- Job: first reduction, 48 : 1, between a small motor and a pad that walks on upright glass. The pad must not turn the motor back when power is off.
- Motor, with distances from its face: shaft 2.0 diameter, 18 long, knurled to 2.04 from 7 to 17.
- Wheel: acetal, 48 teeth, module 0.6, pressure angle 20°, right-hand helix of 4.8°, 4.6 wide. Its axis crosses at a right angle, 18.1 to the side and 17.4 from the motor's face.
- Far support: ball bearing 3 x 7 x 3, centred 27.1 from the face, its outer ring held both ways.
- Loads: 7,000 rpm in both directions, 10 mN m steady, 19 at peak; thrust up to 28 N either way, which the motor's own bearings must not take.
- Room: radius 4.8 round the thread; a wall at 31 from the face.
- Greased, closed case. 100,000 a year.

A ratio of 48 on 48 teeth means a single start. With 0.1 mm of play in the centre distance, the pitch diameter comes to 7.2 mm and the lead angle to 4.8°. That locks as long as friction stays above about 0.08.

I turn it from free-cutting brass, which runs well on acetal. Bore, thread and journal are cut in one chucking, so they run true to each other at 7,000 rpm.

The reamed bore is 2.0 mm and 11.5 deep, so the knurl grips by 0.04 and the shaft's end doesn't touch bottom. Under the thread's root 1.85 mm of brass remains. The thread is 10 mm long, a little over five turns, with the wheel at its middle.

A 4.2 mm neck ends in a shoulder against the bearing's inner ring, and a groove beyond the 3 mm journal takes an E-clip. Shoulder and clip pass the thrust to the bearing in both directions.

The model, in FreeCAD:

```python
"""Worm. Z runs away from the motor; the origin lies on the end of the hub, 7.4 from the motor's face."""

import math
import FreeCAD as App
import Part
from FreeCAD import Vector

WORM_MODULE = 0.6
WORM_PITCH_D = 7.2
PRESSURE_ANGLE = 20
WORM_LEAD, WORM_D, WORM_ROOT_D = math.pi * WORM_MODULE, WORM_PITCH_D + 2 * WORM_MODULE, WORM_PITCH_D - 2.5 * WORM_MODULE
WORM_LENGTH, WORM_HUB_D, WORM_HUB, WORM_GROOVE, WORM_CHAMFER = 15.0, 5.4, 5.0, 0.42, 0.5  # its length is that to the thread's end
WORM_BORE, WORM_REAMED, WORM_DRILL, WORM_DRILLED = 2.0, 11.5, 1.8, 12.5
WORM_MESH = (WORM_LENGTH + WORM_HUB) / 2  # along the worm, the middle of its thread
TIP_BORE = 3.0
TIP_W = 3.0
TIP_JOURNAL_D, TIP_CHAMFER, WORM_NECK_D, WORM_NECK = TIP_BORE + 0.006, 0.2, 4.2, 3.2  # m5
CLIP_GROOVE_D = 1.9
CLIP_GROOVE = 0.55
TIP_FROM = WORM_LENGTH + WORM_NECK  # along the worm
CLIP_FROM, WORM_END = TIP_FROM + TIP_W, TIP_FROM + TIP_W + 1.5


def section(*corners):
    """A flat face from corners (r, z)."""
    points = [Vector(r, 0, z) for r, z in corners]
    return Part.Face(Part.makePolygon(points + points[:1]))


def helix(r, z):
    """One turn of the thread's helix, from (r, z)."""
    steps = 72
    points = []
    for i in range(steps + 1):
        angle = 2 * math.pi * i / steps
        points.append(Vector(r * math.cos(angle), r * math.sin(angle), z + WORM_LEAD * i / steps))
    tangent = Vector(0, r, WORM_LEAD / (2 * math.pi))
    curve = Part.BSplineCurve()
    curve.interpolate(Points=points, InitialTangent=tangent, FinalTangent=tangent)
    return curve.toShape()


flank = math.tan(math.radians(PRESSURE_ANGLE))
root, over = WORM_ROOT_D / 2, WORM_D / 2 + 0.2
low, high = WORM_GROOVE / 2, WORM_GROOVE / 2 + (over - root) * flank
groove = [(root, -low), (over, -high), (over, high), (root, low)]
start, end = WORM_MESH - 4 * WORM_LEAD, WORM_MESH + 4 * WORM_LEAD
faces = [section(*[(r, z + along) for r, z in groove]) for along in (start, end)]
for k in range(-4, 4):
    turn = [helix(r, WORM_MESH + k * WORM_LEAD + z) for r, z in groove]
    for i in range(4):
        faces.append(Part.makeRuledSurface(turn[i], turn[(i + 1) % 4]))
shell = Part.Shell(faces)
shell.sewShape()
thread = Part.Solid(shell)
if thread.Volume < 0:
    thread.reverse()

journal, neck, clip, drill = TIP_JOURNAL_D / 2, WORM_NECK_D / 2, CLIP_GROOVE_D / 2, WORM_DRILL / 2
profile = section((WORM_BORE / 2 + 0.3, 0), (WORM_HUB_D / 2, 0), (WORM_HUB_D / 2, WORM_HUB), (WORM_D / 2, WORM_HUB), (WORM_D / 2, WORM_LENGTH - WORM_CHAMFER),
                  (WORM_D / 2 - WORM_CHAMFER, WORM_LENGTH), (neck, WORM_LENGTH), (neck, TIP_FROM), (journal, TIP_FROM),
                  (journal, CLIP_FROM), (clip, CLIP_FROM), (clip, CLIP_FROM + CLIP_GROOVE), (journal, CLIP_FROM + CLIP_GROOVE),
                  (journal, WORM_END - TIP_CHAMFER), (journal - TIP_CHAMFER, WORM_END), (0, WORM_END),
                  (0, WORM_DRILLED + drill * math.tan(math.radians(20))), (drill, WORM_DRILLED), (drill, WORM_REAMED),
                  (WORM_BORE / 2, WORM_REAMED), (WORM_BORE / 2, 0.3))
worm = profile.revolve(Vector(0, 0, 0), Vector(0, 0, 1), 360)
worm = worm.cut(thread).removeSplitter()

result = worm
Part.show(result)
```
